This part seats the drive motor's bracket on the side of a sloping belt conveyor, and lets the chain be tightened. The conveyor offers a pad, 120 mm long up the slope and 40 mm wide, with two M10 threads 88 mm apart on its middle line; the bracket stands on two 6 mm webs across the slope, their outer faces 170 mm apart, which begin 25 mm inboard of that line. The chain runs 85 mm outboard of the line and pulls downhill and toward the pad at 52° to the slope with 1.3 kN, 2.6 at the motor's peak, the 15 kg motor hangs 186 mm outboard, the chain needs 3.5 mm of adjustment either way, and 20 are needed a year.

Sliding along the slope stretches the chain by only cos 52° of the move. Two slots, 11 mm wide with 12 mm of travel, move the foot 6 mm either way and the chain's centres by 3.7 mm.

The plate is 170 × 90 × 6 mm S235, laser-cut. The slots lie 25 mm from its inner edge. The other 65 mm run outboard under the webs, toward the load. The webs stand 35 mm from the bolts, so a socket fits wherever the foot is set.

This is a lightly sized part. Chain and motor tip it over the pad's outer edge, 20 mm from the bolts. At rated pull each bolt holds 2.2 kN. With the foot at the end of its travel a bolt stands 41 mm from its web, and the slot leaves 79 mm of the plate's width, which bends with about 195 MPa. At the motor's peak it would be about 340, above the 235 that S235 yields at, and capping the drive's torque at 1.5 times rated would still leave about 265. The 6 mm plate as drawn is therefore too thin. Before it is made it must be changed to 8 mm, with the webs 2 mm lower to keep the motor's height; the peak then bends it with about 190 MPa.

CAD program (build123d, mm):

```python
"""Bracket foot. It slides on its pad to tighten the chain.

X points up the slope and Y inboard; the origin is the plate's middle, 20 mm outboard of the bolts' line.
"""

from build123d import *

Z = Vector(0, 0, 1)
CLEAR = {5: 5.5, 6: 6.6, 8: 9, 10: 11, 12: 13.5, 14: 15.5, 16: 18, 20: 22}
FLANGE_T = 20
TUBE_W = 50
CHAIN_SLIDE = 12
PROP_FOOT_T = 6
PROP_BOLTS = [(-44, 0), (44, 0)]
BRACKET_L = 170
BRACKET_FOOT = (90, PROP_FOOT_T)
STANDING = (Align.CENTER, Align.CENTER, Align.MIN)


def at(origin, z=Z, x=None):
    """A place, by where the piece's Z and X point."""
    return Plane(origin, x_dir=x, z_dir=z).location


def disc(d, z0, z1, mode=Mode.ADD):
    with Locations((0, 0, z0)):
        Cylinder(d / 2, z1 - z0, align=STANDING, mode=mode)


def bore(d, z0, z1):
    disc(d, z0, z1, Mode.SUBTRACT)


def drill(spots, d, way=-Z, depth=None):
    """Holes from the spots along a way; right through, both ways, without a depth."""
    with Locations(*[at(spot, way) for spot in spots]):
        if depth:
            bore(d, 0, depth)
        else:
            Hole(d / 2)


def slot(spots, d, travel, angle=0):
    """Slotted holes through a plate."""
    with BuildSketch() as slots:
        with Locations(*spots):
            SlotCenterToCenter(travel, d, rotation=angle)
    extrude(slots.sketch, FLANGE_T, both=True, mode=Mode.SUBTRACT)


def plate(w, h, t, holes=(), d=0):
    """A rectangular plate with one size of hole."""
    with BuildPart() as piece:
        with BuildSketch():
            Rectangle(w, h)
        extrude(amount=t / 2, both=True)
        if holes:
            drill(holes, d)
    return piece.part


with BuildPart() as foot:
    add(plate(BRACKET_L, *BRACKET_FOOT))
    slot([(s, (BRACKET_FOOT[0] - TUBE_W) / 2) for s, _ in PROP_BOLTS], CLEAR[10], CHAIN_SLIDE)

result = foot.part
```
